Design the upper housing over the motor and electrics of a bed-top knee trainer. Lengths are from the rail's end, positive along the rail; heights are from the joint with the lower housing, whose outline is 269 × 266 mm and runs from -187 to 82. The lower housing has a lip 2.5 mm high, 1.6 mm inside its outline, with gaps for the inlet, the switch and the rail. Four 3.5 mm tapping screws come up through its pillars, whose tops are at height 17: two at -153, 85 mm to each side of the middle plane, and two at -2, 82 mm to each side.

It carries a 4.3 inch touch display (window 62 × 100, screws 62 × 113 apart), to be read from the foot of the bed, and a 16 mm emergency stop at -72, 110 mm to the near side, which will be struck by hand. The near wall takes a C14 inlet (27.5 × 30, M3 screws 36 apart) at -96, height 15, and a snap-in switch (22 × 28) at -46, height 14. The rail, 110 mm wide and 30 mm above the joint, enters at one end. A moving plate with its pivot heads, within 11 mm of the middle plane, runs along the rail's top to 20 mm from its end. The motor inside reaches height 22. It is wiped with disinfectant; 1,000 are needed yearly.

A free-form shell with bosses inside calls for moulding; flame-retardant ABS goes with the mains parts. The wall is 3 mm, with the sides drafted by 3 degrees.

The display sits under a flat deck tilted 10 degrees toward the foot of the bed, with a flat land round the window for a gasket. Round the stop button the panel is 4 mm thick, since it is struck.

The openings for inlet, switch and rail, and eight air slots in the far wall, all run down to the joint. The mould therefore needs no slides, and the lower housing closes them. The inlet's screw holes and the display's pilot holes lie across or aslant to the mould's opening, so they are drilled in a jig afterwards.

A notch 30 mm wide at the rail's top lets the moving plate run in under the cover's outline, with at least 4 mm free on each side of its pivot heads. It flares upward, which also gives it draft.

The model, in CadQuery:

```python
"""Foot cover, in the whole machine's coordinates: the rail's end is at x = -260, the joint at z = 25, and the near side is toward -y."""

import cadquery as cq
import math

SIDES = (-1, 1)
SEAM = 25
WALL = 3
DRAFT = 3
RAIL_HALF = 55
RAIL_TOP = 55
RAIL_SHOULDER = 13
INLET_AT, INLET_CUT, INLET_SCREW_X = (-356, 40), (27.5, 30), 18  # IEC 60320 C14 with fuse drawer
ROCKER_AT, ROCKER_CUT = (-306, 39), (22, 28)
STOP_AT = (-332, -110, 64)
STOP_D = 16
STOP_PANEL = 4
SCREEN_WINDOW, SCREEN_LAND, SCREEN_SEAT = (62, 100), 3.8, 9.1  # 4.3 inch; the gasket's flat land and the screws' bosses lie so far under the deck
GASKET_W = 3
SCREEN_SCREWS = [(x, y) for x in (-31, 31) for y in (-56.5, 56.5)]
VENTS, VENT_SIZE = range(-354, -306, 6), (2.5, 18)  # in the far wall, for the supply's heat and the buzzer
FOOT_HOUSING = dict(
    plan=[(-447, 36, 14, 0, 18, 20), (-443, 84, 10, 0, 14, 16), (-399, 133, 11, 0, 9, 8), (-279, 133, 14, 0, 9, 7), (-232, 80, 16, 2, 9, 10), (-178, 73, 10, 11, 6, 9), (-178, 36, 12, 29, 7, 8)],
    crown=[(-450, 52), (-434, 60), (-410, 68), (-380, 73), (-340, 78), (-300, 80), (-275, 78), (-250, 68), (-228, 62.5), (-170, 62)],
    wing=[(-450, 46), (-420, 57), (-398, 64.5), (-275, 64.5), (-245, 61), (-170, 60)],
    ridge=[(-450, 72), (-310, 72), (-250, 48), (-170, 48)], deck=(-351, 79, 90, 124, 10),
    notch=-246, pillar_top=42, pillars=[(-413, 85), (-262, 82)])
RIDGE_FALL = 26
NOTCH_HALF = 15
RAIL_GAP = 0.4
LIP_H = 2.5

PANEL = FOOT_HOUSING["plan"][2][1]


def slope(angle):
    return math.tan(math.radians(angle))


def on_panel(x, z):
    """On the foot housing's side wall, with z pointing outward."""
    return cq.Plane(cq.Location((x, (z - SEAM) * slope(DRAFT) - PANEL, z), (1, 0, 0), 90 - DRAFT))


SCREEN = cq.Plane(cq.Location((FOOT_HOUSING["deck"][0], 0, FOOT_HOUSING["deck"][1]), (0, 1, 0), -FOOT_HOUSING["deck"][4]))
INLET = on_panel(*INLET_AT)


def both(places):
    return [(x, side * y) for x, y in places for side in SIDES]


def rod(d, z0, z1, draft, x, y):
    """A round post from z0 to z1 that narrows toward z1 by its draft."""
    r = d / 2
    return cq.Solid.makeCone(r, r - (z1 - z0) * slope(draft), z1 - z0, cq.Vector(x, y, z0), cq.Vector(0, 0, 1))


def rounded(width, height, r):
    return cq.Sketch().rect(width, height).vertices().fillet(r)


def drilled(plane, at, along, d, depth):
    """What a drill takes out, from a mouth in a frame and along that frame's z."""
    r = d / 2
    tool = (
        cq.Workplane("XZ")
        .polyline([(0, -0.5), (r, -0.5), (r, depth), (0, depth + 0.6 * r)])
        .close()
        .revolve(360, (0, 0, 0), (0, 1, 0))
    )
    place = cq.Plane(plane.toWorldCoords(at), plane.xDir, plane.zDir * along)
    return tool.val().moved(cq.Location(place))


def along_x(rows, x):
    """A height or width at x, eased round the rows' corners."""
    def straight(x):
        x = min(max(x, rows[0][0]), rows[-1][0])
        (a, u), (b, v) = next(pair for pair in zip(rows, rows[1:]) if x <= pair[1][0])
        return u + (v - u) * (x - a) / (b - a)
    return sum(straight(x + step) for step in (-10, -5, 0, 5, 10)) / 5


def roof(x, y):
    crown, wing, ridge = (along_x(FOOT_HOUSING[name], x) for name in ("crown", "wing", "ridge"))
    crown -= (y / 50) ** 2
    fall = min(max((abs(y) - ridge) / RIDGE_FALL, 0), 1)
    return crown + (wing - crown) * fall * fall * (3 - 2 * fall)


def stations():
    """Places round the plan, from the middle of one end: (point, inward mitre, lean, width and height of the top round)."""
    rows = FOOT_HOUSING["plan"]
    half = [(rows[0][0], 0, 12, *rows[0][3:]), *rows, (rows[-1][0], 0, 12, *rows[-1][3:])]
    plan = half + [(x, -y, *rest) for x, y, *rest in half[-2:0:-1]]
    points = [cq.Vector(x, y, SEAM) for x, y, *_ in plan]
    ways = [(b - a).normalized() for a, b in zip(points, points[1:] + points[:1])]
    mitres = [(ways[k - 1] + w).cross(cq.Vector(0, 0, 1)) / (1 + ways[k - 1].dot(w)) for k, w in enumerate(ways)]
    corners, spots = [(p, m, *row[2:]) for p, m, row in zip(points, mitres, plan)], []
    for a, b in zip(corners, corners[1:] + corners[:1]):
        length = (b[0] - a[0]).Length
        free = length - a[2] - b[2]
        steps = max(round(free / 12), 1)
        for run in [0] + [a[2] + free * k / steps for k in range(steps + 1)]:
            spot = [u + (v - u) * (run / length) for u, v in zip(a, b)]
            spots.append((*spot[:2], *spot[3:]))
    return spots


def eased(loop):
    return [(loop[k - 1] + p * 4 + loop[(k + 1) % len(loop)]) / 6 for k, p in enumerate(loop)]


def ring(loop):
    """A closed section in two mirrored halves."""
    middle = len(loop) // 2
    halves = (loop[: middle + 1], loop[middle:] + loop[:1])
    return cq.Wire.assembleEdges([
        cq.Edge.makeSpline(
            h,
            tangents=[cq.Vector(0, h[1].y, 0), cq.Vector(0, -h[-2].y, 0)],
            parameters=list(range(len(h))),
            scale=False,
        )
        for h in halves
    ])


def plan_loft(levels):
    """A solid through the plan's outline at (height, inset) levels."""
    spots = stations()
    return cq.Solid.makeLoft([ring(eased([p + inward * inset + cq.Vector(0, 0, z - SEAM) for p, inward, *_ in spots])) for z, inset in levels], True)


def cover_sections():
    """Closed sections from the seam over wall, wings and ridge to the flat deck."""
    deck_x, deck_z, length, width, tilt = FOOT_HOUSING["deck"]
    on_deck = lambda p: cq.Vector(p.x, p.y, deck_z + (p.x - deck_x) * slope(tilt))
    on_roof = lambda p: cq.Vector(p.x, p.y, roof(p.x, p.y))
    columns = []
    for p, inward, lean, wide, high in stations():
        top = on_roof(p + inward * (lean + wide / 2)).z - SEAM
        lean += top * slope(DRAFT)
        wall = lambda rise: p + inward * (lean * rise / top) + cq.Vector(0, 0, rise)
        edge = on_roof(p + inward * (lean + wide))
        way = cq.Vector(edge.x - deck_x, edge.y, 0).normalized()
        rim = lambda grow: cq.Vector(deck_x, 0, 0) + way / (abs(way.x / (length / 2 + grow)) ** 8 + abs(way.y / (width / 2 + grow)) ** 8) ** (1 / 8)
        column = [wall((top - high) * k / 3) for k in range(4)] + [wall(top)]
        column += [on_roof(edge + (rim(7) - edge) * (k / 7)) for k in range(8)] + [on_deck(rim(grow)) for grow in (1, -4, -9, -14)]
        for _ in range(3):
            spans = [q for a, b, c in zip(column, column[1:], column[2:]) for q in ((a + b) / 2, (a + b * 6 + c) / 8)]
            column = [column[0], *spans, (column[-2] + column[-1]) / 2, column[-1]]
        columns.append(column)
    return [eased(list(loop)) for loop in zip(*columns)]


def evenly(rows, count=34):
    """Sections at even steps: a loft through uneven ones bulges."""
    run = [0]
    for a, b in zip(rows, rows[1:]):
        run.append(run[-1] + sum((q - p).Length for p, q in zip(a, b)))
    sections = []
    for k in range(count):
        s = run[-1] * k / (count - 1)
        j = min(sum(r <= s for r in run), len(run) - 1)
        part = (s - run[j - 1]) / (run[j] - run[j - 1])
        sections.append([p + (q - p) * part for p, q in zip(rows[j - 1], rows[j])])
    return sections


def cover_body(wall=0):
    """The cover's outer body, or the room that a wall leaves inside it."""
    rows = cover_sections()
    if wall:
        inner = []
        for j, row in enumerate(rows):
            below, above = rows[max(j - 1, 0)], rows[min(j + 1, len(rows) - 1)]
            inner.append([p + (row[(i + 1) % len(row)] - row[i - 1]).cross(above[i] - below[i]).normalized() * wall for i, p in enumerate(row)])
        rows = [[p + (q - p) * ((SEAM - 1 - p.z) / (q.z - p.z)) for p, q in zip(inner[0], inner[8])]] + inner[4:]
    return cq.Solid.makeLoft([ring(row) for row in evenly(rows)])


def notch_body(grow, top):
    """The flared notch in which the carriage plate runs into a cover."""
    bottom = RAIL_TOP + RAIL_GAP
    low, high = 2 * (NOTCH_HALF + grow), 2 * (NOTCH_HALF + (top - RAIL_TOP) / 4 + grow)
    return (
        cq.Workplane("XY", origin=(FOOT_HOUSING["notch"] + 50, 0, bottom))
        .slot2D(100 + low, low)
        .workplane(offset=top - bottom)
        .slot2D(100 + high, high)
        .loft()
        .val()
    )


def doorway(half, top, depth, round_top=0.5):
    """A drafted opening up from below the seam, along y."""
    lean = (top - SEAM + 2) * slope(1)
    return (
        cq.Workplane("XZ")
        .polyline([(-half - lean, SEAM - 2), (half + lean, SEAM - 2), (half, top), (-half, top)])
        .close()
        .extrude(depth / 2, both=True)
        .edges("|Y and >Z")
        .fillet(round_top)
    )


def wall_openings():
    """Openings in a cover's wall that run down to the seam."""
    rail = (
        doorway(RAIL_HALF + RAIL_GAP, RAIL_TOP + RAIL_GAP + 0.1, 96, RAIL_SHOULDER)
        .rotate((0, 0, 0), (0, 0, 1), 90)
        .translate((FOOT_HOUSING["notch"] + 70, 0, 0))
    )
    vents = [doorway(VENT_SIZE[0] / 2, SEAM + VENT_SIZE[1], 14, 1).translate((x, PANEL, 0)) for x in VENTS]
    sockets = [
        doorway(w / 2, z + h / 2 + 0.3, 20).translate((x, -PANEL, 0))
        for (x, z), (w, h) in ((INLET_AT, INLET_CUT), (ROCKER_AT, ROCKER_CUT))
    ]
    return [opening.val() for opening in (rail, *vents, *sockets)]


def cover_parts():
    """Outer body, room, what is open to the seam, and what is open to the top."""
    top = FOOT_HOUSING["pillar_top"]
    standing, sunk = [notch_body(WALL, 90)], [notch_body(0, 92)]
    for x, y in both(FOOT_HOUSING["pillars"]):
        standing.append(rod(7, top, 90, -0.5, x, y).cut(rod(2.8, top, roof(x, y) - WALL - 0.3, 0.5, x, y)))

    above_seat = cq.Workplane(SCREEN).workplane(offset=-SCREEN_SEAT).rect(120, 140).extrude(SCREEN_SEAT + 30).val()
    for x, y in SCREEN_SCREWS:
        seat = SCREEN.toWorldCoords((x, y, -SCREEN_SEAT))
        standing.append(rod(6.4, seat.z - 2, 100, -0.5, seat.x, seat.y).intersect(above_seat))
    land = (
        cq.Workplane(SCREEN)
        .workplane(offset=-SCREEN_LAND)
        .placeSketch(rounded(*[size + 2 * GASKET_W + 1 for size in SCREEN_WINDOW], 4))
        .extrude(2, taper=-30)
    )
    standing.append(land.val())
    standing.append(rod(STOP_D + 8, STOP_AT[2] - STOP_PANEL, 90, -1, *STOP_AT[:2]))

    window = (
        cq.Workplane(SCREEN)
        .placeSketch(*[
            rounded(SCREEN_WINDOW[0] + grow - 1, SCREEN_WINDOW[1] + grow - 1, 1 + grow / 2).moved(cq.Location((0, 0, z)))
            for z, grow in ((-SCREEN_LAND - 0.5, 0), (2, 4))
        ])
        .loft()
    )
    sunk += [window.val(), rod(STOP_D + 0.3, STOP_AT[2] - STOP_PANEL, 90, -0.5, *STOP_AT[:2]), rod(STOP_D + 7, STOP_AT[2], 90, -20, *STOP_AT[:2])]
    rebate = plan_loft([(SEAM - 0.5, 1.3), (SEAM + LIP_H + 0.3, 1.5)])
    return cover_body(), cover_body(WALL).cut(*standing), [rebate, *wall_openings()], sunk


holes = [drilled(INLET, (side * INLET_SCREW_X, 0, 0), -1, 3.4, WALL + 1) for side in SIDES]
holes += [drilled(SCREEN, (x, y, -SCREEN_SEAT), 1, 1.7, 5.5) for x, y in SCREEN_SCREWS]

outer, room, openings, sunk = cover_parts()
result = cq.Workplane(obj=outer)
for cut in (room, *openings, *sunk, *holes):
    result = result.cut(cut)
```
